- Covers the drain in the tail of a pool cleaner, which empties up to 16 litres there when lifted out.
- Datum: centre line, y rearward, z up from the pool floor.
- The tail is curved, 860 mm radius in plan. On the centre line it passes y 198 at z 190 and y 187.5 at z 225.
- The drain recess is 132 mm wide, z 177 to 238. Four openings of 26 × 23 mm lie at its back.
- A rubber flap 1.5 mm thick hangs there on pegs at z 232, outer face at y 181.5. It swings 22 degrees and must not come off its pegs.
- The tail has four slots, 2.9 wide and 4.2 high: inner edges at x ±54.8, z 183, and x ±81.3, z 226.5. Their inner faces lie at y 178.8 and 174.6.
- Sun and pool chemicals; 40,000 a year.

Water must leave faster than the drain delivers it. The four openings total about 2,360 mm². I use hexagonal cells, 7.1 mm high with 1.3 mm webs. Each whole one passes about 105 mm², so thirty of them already give 3,150 mm², and there are more.

The piece is moulded in ASA for the sun. It is a 2.2 mm shell that follows the tail and stands 6.5 mm proud of it. Round the lower cells its face is sunk by 0.6 mm, which leaves 1.6 mm.

Four hooks go through the slots, so no screw shows. Each arm is at least 13 mm long, to bend easily, and has a 1 mm barb with a 30 degree ramp. The hooks stand behind cells, which end square there to leave a root for the arm.

A bar about 1.3 mm thick reaches in to y 181.5, just above the flap's pegs. It ends about 0.1 mm off the rubber there and keeps it on, while the lower part swings freely.

CAD program (CadQuery, mm):

```python
"""Rear grille."""

import math
import cadquery as cq

FINE_DRAFT = 0.6  # degrees, on the hooks and the bar
TAIL = [(215, 80), (211.5, 129), (206.5, 158), (198, 190), (187.5, 225), (178.5, 256), (175, 268), (145, 295)]
TAIL_R = 860
GRILLE = [(88, 170, 10), (113, 218, 10), (91, 242, 10)]  # one side (x, z, radius)
GRILLE_FOOT = 168.7
GRILLE_FIELD, GRILLE_PROUD, GRILLE_SINK = [(81.5, 179, 5), (95.5, 212.5, 3)], 6.5, 0.6  # one side of the sunk field round the lower cells
LOW_PITCH, HIGH_PITCH, CELL_RISE, CELL_WEB, LOW_ROW, HIGH_ROW = 16, 15, 8.4, 1.3, 183, 226.5  # of the columns, and of the cells in a column
GRILLE_HOOKS = [(3 * LOW_PITCH + 7, LOW_ROW, 178.8), (5 * HIGH_PITCH + 6.5, HIGH_ROW, 174.6)]  # x, z, and the y at which each catches, behind a cell
GRILLE_BARB = 1
DRAIN_X = 66
DRAIN_Y = 180
DRAIN_Z = 232
FLAP_THICK = 1.5


def polar(r, degrees):
    return r * math.cos(math.radians(degrees)), r * math.sin(math.radians(degrees))


def slope(degrees):
    return math.tan(math.radians(degrees))


def mirrored(half):
    """An outline from its half on the plus side."""
    return [*half, *[(-p[0], *p[1:]) for p in half[::-1] if p[0]]]


def inset(points, by):
    """The outline moved inward; a third number is a corner's radius."""
    flat = [cq.Vector(*p[:2]) for p in points]
    hand = math.copysign(1, sum(a.cross(b).z for a, b in zip(flat, flat[1:] + flat[:1])))
    moved = []
    for before, here, after, given in zip(flat[-1:] + flat, flat, flat[1:] + flat[:1], points):
        a, b = (here - before).normalized(), (after - here).normalized()
        shift = cq.Vector(-a.y - b.y, a.x + b.x) * (hand * by / (1 + a.dot(b)))
        radius = given[2] if len(given) > 2 else 0
        moved.append((here.x + shift.x, here.y + shift.y, radius and max(radius - by * math.copysign(1, hand * a.cross(b).z), 0.4)))
    return moved


def outline(workplane, points):
    """A closed wire through the points, with their corner radii."""
    flat = [cq.Vector(*p[:2]) for p in points]
    for i, (x, y, radius) in enumerate(points):
        here = flat[i]
        a, b = (flat[i - 1] - here).normalized(), (flat[(i + 1) % len(flat)] - here).normalized()
        half = a.getAngle(b) / 2
        start = here + a * (radius / math.tan(half))
        middle = here + (a + b).normalized() * (radius / math.sin(half) - radius)
        end = here + b * (radius / math.tan(half))
        workplane = workplane.lineTo(start.x, start.y) if i else workplane.moveTo(start.x, start.y)
        workplane = workplane.threePointArc((middle.x, middle.y), (end.x, end.y))
    return workplane.close()


def tail(depth):
    """All that lies ahead of the rear face."""
    p = [(y, z) for y, z, _ in inset([(215.5, 50), *TAIL, (TAIL[-1][0], 340), (-330, 340), (-330, 50)], depth)]
    axis = TAIL[0][0] - TAIL_R
    return (
        cq.Workplane("YZ")
        .moveTo(*p[0])
        .lineTo(*p[1])
        .spline(p[2 : len(TAIL)], includeCurrent=True)
        .polyline(p[len(TAIL) :], includeCurrent=True)
        .close()
        .revolve(80, (axis, 0), (axis, 1))
        .rotate((0, axis, 0), (0, axis, 1), -40)
    )


GRILLE_PLANE = cq.Plane(origin=(0, 193.5, 205), xDir=(-1, 0, 0), normal=(0, *polar(1, 17)))


def rear_panel(depth):
    """The part of the tail that carries the grille."""
    return tail(depth).intersect(cq.Workplane("XY").box(260, 80, 105, centered=(True, False, False)).translate((0, 150, 150)))


def grille_form(depth):
    """A bevelled pad that follows the tail."""
    rim = mirrored([(x, (z - GRILLE_PLANE.origin.z) / math.cos(math.radians(17)), r) for x, z, r in GRILLE])
    low = outline(cq.Workplane(GRILLE_PLANE).workplane(offset=-12), inset(rim, 1.1 * depth - 5))
    high = outline(cq.Workplane(GRILLE_PLANE).workplane(offset=10), inset(rim, 1.1 * depth + 6))
    pad = cq.Workplane(obj=cq.Solid.makeLoft([low.val(), high.val()], True))
    return pad.intersect(rear_panel(depth - GRILLE_PROUD))


def grille_field():
    return outline(cq.Workplane("XZ", origin=(0, 220, 0)), mirrored(GRILLE_FIELD)).extrude(50)


def grille_cells(places, pitch):
    """Hexagons with their points to the sides, through the grille."""
    tip, flat, half = pitch / 2 + 2, pitch / 2 - 2, CELL_RISE / 2
    hexagon = inset(mirrored([(flat, -half), (tip, 0), (flat, half)]), CELL_WEB / 2)
    cells = cq.Workplane("XZ", origin=(0, 220, 0))
    for x, z in places:
        cells = cells.polyline([(x + u, z + v) for u, v, _ in hexagon]).close()
    return cells.extrude(50)


def honeycomb():
    """The open cells: thirteen columns below, cut off by their field, and a chain of single and double cells above."""
    rows = lambda column: range(4) if column % 2 else (2.5, 3.5) if abs(column) == 6 else (-0.5, 0.5, 1.5, 2.5, 3.5)
    lower = [(LOW_PITCH * k, LOW_ROW + CELL_RISE * row) for k in range(-6, 7) for row in rows(k)]
    upper = [(HIGH_PITCH * k, HIGH_ROW + CELL_RISE * row) for k in range(-5, 6) for row in ((0,) if k % 2 else (-0.5, 0.5))]
    return grille_cells(lower, LOW_PITCH).intersect(grille_field()).union(grille_cells(upper, HIGH_PITCH))


def grille_hook(x, z, catch):
    """An arm 13 long or more, whose barb has a ramp of 30 degrees."""
    crest = catch - 0.6
    tip = crest - (GRILLE_BARB + 0.4) / slope(30)
    arm = [(x + (210 - catch) * slope(FINE_DRAFT), 210), (x, catch), (x - GRILLE_BARB, catch), (x - GRILLE_BARB, crest), (x + 0.4, tip), (x + 1.3, tip), (x + 2.1, 210)]
    side = [(210, z - 2), (210, z + 2), (165, z + 1.5), (165, z - 1.5)]
    return (
        cq.Workplane("XY", origin=(0, 0, z - 3))
        .polyline(arm)
        .close()
        .extrude(6)
        .intersect(cq.Workplane("YZ", origin=(x - 2, 0, 0)).polyline(side).close().extrude(5))
    )


hooks = (
    grille_hook(*GRILLE_HOOKS[0])
    .union(grille_hook(*GRILLE_HOOKS[1]))
    .mirror("YZ", union=True)
    .intersect(rear_panel(-5.4))
)

# keeps the drain flap on its pegs
bar = (
    cq.Workplane("XZ", origin=(0, 195, DRAIN_Z + 4.05))
    .rect(2 * (DRAIN_X - 2), 1.5)
    .extrude(195 - DRAIN_Y - FLAP_THICK, taper=FINE_DRAFT)
    .intersect(rear_panel(-5.4))
)

# four of the cells end square, at the root of a hook
roots = cq.Workplane("XZ", origin=(0, 221, 0))
for x, z, _ in GRILLE_HOOKS:
    roots = roots.polyline([(x + 0.4, z - 2.7), (x + 3, z), (x + 0.4, z + 2.7)]).close()
cells = honeycomb().cut(roots.extrude(52).mirror("YZ", union=True))

# the field, and the blind cells in which the upper chain fades out
blind = (
    grille_cells([(HIGH_PITCH * k, HIGH_ROW + CELL_RISE) for k in (1, 3, 5)], HIGH_PITCH)
    .union(grille_cells([(6 * HIGH_PITCH - 2, HIGH_ROW + CELL_RISE / 2)], HIGH_PITCH - 4))
    .mirror("YZ", union=True)
)
sunk = grille_field().union(blind).cut(rear_panel(GRILLE_SINK - GRILLE_PROUD))

# the hollow behind the grille, rounded where its walls meet the skin
hollow = grille_form(2.2).faces("%REVOLUTION").edges().fillet(1.1)

grille = (
    grille_form(0)
    .cut(hollow)
    .cut(rear_panel(-0.05))
    .cut(sunk)
    .cut(cells)
    .union(hooks)
    .union(bar)
    .cut(cq.Workplane("XY").box(260, 80, GRILLE_FOOT - 150, centered=(True, False, False)).translate((0, 150, 150)))
)

result = grille
```
